Design the floor of a small indoor rover; two a year, dry sand. Datum: centre of its underside, x forward, y left, mm.

The walls' inner faces are at x ±257, y ±72. M4 screws from below hold 12 mm square posts (±251, ±66), pillars (-228 and -56, ±18), battery stops (-38 and 122, 0) and cable clips (-80, 42 and 100, ±57). Wheel brackets (x ±158 and ±212, y ±36 and ±63) and a nose plate (231, ±62; 243, 0) must come off from below with M4 screws, without reaching inside. Two 25 mm straps at x 7 and 77 hold a 65 mm wide, 1.2 kg battery. M3 screws enter through the side walls at x ±50 and ±105, 13 up, and through the end walls at y ±42, 27 up.

Along the side walls, leave x -36 to -12 free on the right for a switch, and everything beyond ±127 for wheel wells. A wheel may push up with 137 N at y 158.

The floor has to offer threads on three planes, so I fold it from one sheet: 2 mm 5052-H32, laser-cut, with five flanges. Their outer faces lie at ±257 and ±72, flat against the walls. The side flanges are 22 high for screws at 13, and end at x ±122, short of the wheel wells. The right one is split to leave the switch its 24 mm. The end flanges are 34 high for screws at 27, and 112 wide to pass between the posts.

Brackets and nose plate must come off without a hand inside, so their 19 holes are 5.4 mm for M4 clinch nuts. The wall screws get M3 clinch nuts. Their holes are 4.25 mm, +0.08/-0, because the shanks measure up to 4.22: a 4.2 mm hole would be 0.02 too tight. Everything else has 4.5 mm clearance holes. The strap slots are 27 x 2, right beside the battery, so that the straps pull straight down.

Slots 2 mm wide relieve the ends of each bend. The 137 N wheel load bends the sheet near the bracket bolts; I estimate 150 MPa against 193, to be tested.

The model, in CadQuery:

```python
"""Floor tray. Underside on z = 0."""

import math

import cadquery as cq

CLEAR = {2.5: 2.9, 3: 3.4, 4: 4.5}
CLINCH_HOLE = {3: 4.25, 4: 5.4}  # self-clinching nuts; +0.08/-0
WHEELBASE = 370
BODY_L = 520
BODY_W = 150
SKIRT_Z = 36
PANEL_T = 3
INNER_X = BODY_L / 2 - PANEL_T
INNER_Y = BODY_W / 2 - PANEL_T
SWITCH_AT = (-24, 52)  # in the right wall: x, and height above the ground, which lies 36 below the tray
SHEET_T = 2
BEND_R = 2
SIDE_FLANGE_X = 122
SIDE_FLANGE_H = 22
SWITCH_GAP = 24
SIDE_SCREW_X = (-105, -50, 50, 105)
SIDE_SCREW_Z = 49
END_FLANGE_W = 112
END_FLANGE_H = 34
BAR_SCREW_Y = 42
BAR_SCREW_Z = 63
RELIEF_W = 2
POST = 12
POST_X = INNER_X - POST / 2
POST_Y = INNER_Y - POST / 2
BRACKET_BOLT_X = 27
BRACKET_BOLT_Y = (36, 63)
CLIP_X = (-80, 42, 100)
CLIP_Y = 45
CLIP_REACH = 12
BATTERY = (151, 65, 94)
BATTERY_X = 42
BATTERY_STOP = (25, 4.5)  # a standoff at each end: height, and its middle from the case
STRAP_PITCH = 70
STRAP_SLOT = (27, 2)  # length, width; the strap is 25 x 1.5
PILLAR_X = (-228, -56)
PILLAR_Y = 18
BUMPER_SCREWS = ((231, -62), (243, 0), (231, 62))
SIDES = (-1, 1)
CORNERS = [(end, side) for end in (1, -1) for side in SIDES]  # front right, front left, rear right, rear left


def grid(dx, dy, x=0):
    """The four corners of a hole pattern about (x, 0)."""
    return [(x + end * dx / 2, side * dy / 2) for end, side in CORNERS]


def bend(root, width, height, t=SHEET_T, r=BEND_R):
    """A square bend that leaves the sheet at x = 0 of its root and rises to height."""
    out = r + t
    s = math.sqrt(0.5)
    return (
        cq.Workplane(root)
        .transformed(rotate=(90, 0, 0))
        .moveTo(0, 0)
        .threePointArc((out * s, out - out * s), (out, out))
        .lineTo(out, height)
        .lineTo(r, height)
        .lineTo(r, out)
        .threePointArc((r * s, out - r * s), (0, t))
        .close()
        .extrude(width / 2, both=True)
    )


BEND_OUT = BEND_R + SHEET_T
SIDE_FLANGES = [(1, -SIDE_FLANGE_X, SIDE_FLANGE_X), (-1, -SIDE_FLANGE_X, SWITCH_AT[0] - SWITCH_GAP / 2), (-1, SWITCH_AT[0] + SWITCH_GAP / 2, SIDE_FLANGE_X)]
FLOOR_BENDS = [(cq.Plane(((a + b) / 2, side * (INNER_Y - BEND_OUT), 0), (0, side, 0), (0, 0, 1)), b - a, SIDE_FLANGE_H) for side, a, b in SIDE_FLANGES]
FLOOR_BENDS += [(cq.Plane((end * (INNER_X - BEND_OUT), 0, 0), (end, 0, 0), (0, 0, 1)), END_FLANGE_W, END_FLANGE_H) for end in SIDES]
POSTS = grid(2 * POST_X, 2 * POST_Y)
PILLARS = [(x, side * PILLAR_Y) for x in PILLAR_X for side in SIDES]
BRACKET_BOLTS = [(end * WHEELBASE / 2 + dx * BRACKET_BOLT_X, side * y) for end, side in CORNERS for dx in SIDES for y in BRACKET_BOLT_Y]
CLIP_BOLTS = [(x, side * (CLIP_Y + CLIP_REACH)) for side in SIDES for x in CLIP_X]
BATTERY_STOPS = [(BATTERY_X + end * (BATTERY[0] / 2 + BATTERY_STOP[1]), 0) for end in SIDES]
STRAP_X = [BATTERY_X + end * STRAP_PITCH / 2 for end in SIDES]

tray = (
    cq.Workplane("XY")
    .rect(2 * INNER_X, 2 * INNER_Y)
    .extrude(SHEET_T)
    .pushPoints([*POSTS, *PILLARS, *BATTERY_STOPS, *CLIP_BOLTS])
    .circle(CLEAR[4] / 2)
    .cutBlind(SHEET_T)
    .pushPoints([*BUMPER_SCREWS, *BRACKET_BOLTS])
    .circle(CLINCH_HOLE[4] / 2)
    .cutBlind(SHEET_T)
    .pushPoints([(x, side * (BATTERY[1] + STRAP_SLOT[1]) / 2) for x in STRAP_X for side in SIDES])
    .slot2D(*STRAP_SLOT)
    .cutBlind(SHEET_T)
)

for root, width, _ in FLOOR_BENDS:
    notch = cq.Workplane(root).center(BEND_OUT / 2, 0).rect(BEND_OUT, width).extrude(SHEET_T)
    reliefs = (
        cq.Workplane(root)
        .pushPoints([(BEND_OUT, side * (width + RELIEF_W) / 2) for side in SIDES])
        .slot2D(2 * (BEND_OUT + RELIEF_W), RELIEF_W)
        .extrude(SHEET_T)
    )  # bend reliefs
    tray = tray.cut(notch).cut(reliefs)

for root, width, height in FLOOR_BENDS:
    tray = tray.union(bend(root, width, height))

side_holes = (
    cq.Workplane("XZ")
    .pushPoints([(x, SIDE_SCREW_Z - SKIRT_Z) for x in SIDE_SCREW_X])
    .circle(CLINCH_HOLE[3] / 2)
    .extrude(BODY_W, both=True)
)
bar_holes = (
    cq.Workplane("YZ")
    .pushPoints([(side * BAR_SCREW_Y, BAR_SCREW_Z - SKIRT_Z) for side in SIDES])
    .circle(CLINCH_HOLE[3] / 2)
    .extrude(BODY_L, both=True)
)

result = tray.cut(side_holes).cut(bar_holes)
```
